- Covers the underside and edge of a centrifuge's steel base plate, and closes the gap between plate and housing.
- Datum: spin axis and the plate's underside, y to the rear, mm.
- Plate: 1.9 thick, front radius 72, sides tangent to the front and leaning in 5° toward the rear, rear edge y 70, rear corners radius 3.
- Housing wall: inner radius 74 at z −2, 73.6 at z 1.9; rear wall y 72.2; sides parallel to the plate's.
- Must leave bare metal for screw heads 6.6 across at (±58.5, 64.5) and (0, −43), and for pressed-in studs at (−40, −39), (28, −42), (−49.5, 38), (58, 39) and (−27, 20).
- Feet with 6 mm stems pass through at (±45, −47) and (±61, 51).
- Keep open the plate's 4 mm holes: eight on a 12 radius, and (−46, 63), (−24, −61).
- Meets water and ethanol; one per machine, 10,000 a year.

A separate gasket would have to be lined up with more than twenty holes. Moulding the rubber straight onto the primed plate avoids that, with the plate lying in the compression mould as an insert. EPDM bears water and ethanol.

The skin is 2 mm thick below the plate and turns up round its edge as a band 1.6 mm wide, and 2.2 mm at the rear, so the wall stays fairly even. At the front its 73.6 mm radius just meets the tapering housing at the top of the plate. At the rear a 1.6 mm band would end at y 71.6 and the wall stands at 72.2, so a 0.6 mm slit would stay open along the back. The rear band is therefore 2.2 mm wide, out to y 72.2, and meets the wall there too. Its corners have a radius of 4.6 mm and the housing's have 5, so the wall squeezes the rubber there by about 0.15 mm, which it takes easily.

Screws and studs get 8 mm holes, so their heads seat on steel and not on rubber that would creep. The feet's holes match their 6 mm stems. Vents and drains get 5 mm holes over the plate's 4 mm ones, so a small misalignment doesn't close them.

The model, in build123d:

```python
"""Base skin."""

from math import cos, radians, sin
from build123d import *

body_r = 76
side_angle = 5
rear_y = 74
corner_r = 7
skin_t, skin_inset, plate_t, plate_inset = 2, 2.4, 1.9, 4
skin_back = 72.2  # meets the housing's rear wall
stem_d = 6
feet = [(-45, -47), (45, -47), (-61, 51), (61, 51)]
base_screws = [(-58.5, 64.5), (58.5, 64.5), (0, -43)]
standoffs = [(-40, -39), (28, -42), (-49.5, 38), (58, 39)]
earth_stud = (-27, 20)
vents = [(12 * cos(radians(a)), 12 * sin(radians(a))) for a in range(0, 360, 45)]
drains = [(-46, 63), (-24, -61)]  # let out spills that get in through the top of the housing


def side_x(inset, y):
    return (body_r - inset - y * sin(radians(side_angle))) / cos(radians(side_angle))


def plan(inset, back):
    """The round front, tangent sides and square rear."""
    with BuildSketch() as outline:
        with BuildLine():
            front = CenterArc((0, 0), body_r - inset, 180 - side_angle, 180 + 2 * side_angle)
            Polyline(front @ 1, (side_x(inset, back), back), (-side_x(inset, back), back), front @ 0)
        make_face()
        fillet(outline.vertices().group_by(Axis.Y)[-1], corner_r - inset)
    return outline.sketch


with BuildPart() as skin:
    with BuildSketch(Plane.XY.offset(-skin_t)):
        add(plan(skin_inset, skin_back))
        for spots, d in ((feet, stem_d), (base_screws + standoffs + [earth_stud], 8), (vents + drains, 5)):
            with Locations(*spots):
                Circle(d / 2, mode=Mode.SUBTRACT)
    extrude(amount=skin_t + plate_t)
    extrude(plan(plate_inset, rear_y - plate_inset), plate_t, mode=Mode.SUBTRACT)

result = skin.part
```
